We need three plates a year that tie the two spine tubes of a model helicopter together and carry its drive shaft. Take the shaft axis as datum.

- Tubes: 19.9 mm outside, centred 52 mm above and below, parallel to the shaft.
- Shaft bearing: 8 x 16 x 5, on the datum, loaded by up to 90 N across the shaft.
- At the spine's ends, other parts are screwed on with M2.5 at 9 mm either side and 62.5 mm above and below. The screws reach up to 6 mm into the plate.
- The tube ends there have 2 mm cross holes, in the plane of both tubes, 3.5 mm from the plate's outer face. Use them to fix its position.

Spine bending puts up to 4.3 N m into the plate at each tube, across its thickness. There is room for 8 mm of thickness. Every gram counts. One pattern should serve all three places.

The plate has to be light, yet stiff across its thickness. I mill it from 7 mm 6061-T6, 26 x 132 mm, which leaves 3 mm beside each 20 mm tube bore. The 0.1 mm gap there is for adhesive.

Two windows, 20 x 28 mm, take out the middle and leave 3 mm strips. At a window's outer end the moment is 4.3 x 39/52 = 3.2 N m. Two strips of 3 x 7 mm have 49 mm³, so the stress is about 66 MPa, well below yield. The windows' corners are 3 mm for the cutter.

The bearing seat is 5 mm deep and 0.015 mm under size for a press fit. A 2 mm shoulder with a 13 mm hole stops the outer ring and clears the inner one. M2.5 threads go right through at all four corners. From the top and bottom edges, 6 mm deep holes take dowels through 4 mm of plate into the tube ends.

The model, in build123d:

```python
"""Frame plate."""

from build123d import *

SHAFT_Z = 258
UP_Z = 310
TUBE_OFF = UP_Z - SHAFT_Z
PRESS = 0.015  # comes off the seat of a bearing's outer ring
RETAIN = 0.02  # goes onto a hole in which retainer holds a ring or a pin
TUBE_D = 20
LEAD = 0.3  # lead-in chamfer
SHAFT_BEARING = (8, 16, 5, 10.6, 11)
SHAFT_SHOULDER = 13
PLATE_W, PLATE_H, PLATE_T, PLATE_CORNER = 26, 132, 7, 3
PLATE_WINDOW = (20, 28, 25)  # wide, high, from the shaft
PLATE_TAP = (9, 10.5)  # from the tube's centre
DOWEL = (2, 6)
INSIDE_R = 3  # inside corners of milled outlines
UP = (Align.CENTER, Align.CENTER, Align.MIN)
CUT = Mode.SUBTRACT


def barrel(d, z0, z1, mode=Mode.ADD, at=(0, 0)):
    with Locations((*at, z0)):
        Cylinder(d / 2, z1 - z0, align=UP, mode=mode)


def drilled(d, at, along, depth, point=False):
    """A hole from a point along a direction, with or without the drill's point."""
    with Locations(Plane(at, z_dir=along)):
        Cylinder(d / 2, depth, align=UP, mode=CUT)
        if point:
            with Locations((0, 0, depth)):
                Cone(d / 2, 0, 0.3 * d, align=UP, mode=CUT)


def lead_in(builder, d, z, at=(0, 0), size=LEAD):
    rims = [e for e in builder.edges().filter_by(GeomType.CIRCLE) if abs(e.radius - d / 2) < 1e-3 and (e.arc_center - Vector(*at, z)).length < 1e-3]
    chamfer(rims, size)


SIDES = (-1, 1)


def bearing_seat(builder, bearing, shoulder, at=(0, 0), fit=-PRESS):
    barrel(shoulder, 0, PLATE_T, CUT, at)
    barrel(bearing[1] + fit, PLATE_T - bearing[2], PLATE_T, CUT, at)
    lead_in(builder, bearing[1] + fit, PLATE_T, at)


def tube_bores(builder, top, ys=(-TUBE_OFF, TUBE_OFF)):
    for y in ys:
        barrel(TUBE_D, 0, top, CUT, (0, y))
        lead_in(builder, TUBE_D, top, (0, y))
        lead_in(builder, TUBE_D, 0, (0, y))


PLATE_TAPS = [(a * PLATE_TAP[0], b * (TUBE_OFF + PLATE_TAP[1])) for a in SIDES for b in SIDES]

with BuildPart() as plate:
    with BuildSketch():
        RectangleRounded(PLATE_W, PLATE_H, PLATE_CORNER)
        with Locations((0, PLATE_WINDOW[2]), (0, -PLATE_WINDOW[2])):
            RectangleRounded(*PLATE_WINDOW[:2], INSIDE_R, mode=CUT)
    extrude(amount=PLATE_T)
    tube_bores(plate, PLATE_T)
    bearing_seat(plate, SHAFT_BEARING, SHAFT_SHOULDER)
    for at in PLATE_TAPS:
        barrel(2.5, 0, PLATE_T, CUT, at)
    for s in SIDES:
        drilled(DOWEL[0] + RETAIN, (0, s * PLATE_H / 2, PLATE_T / 2), (0, -s, 0), DOWEL[1])

result = plate.part
```
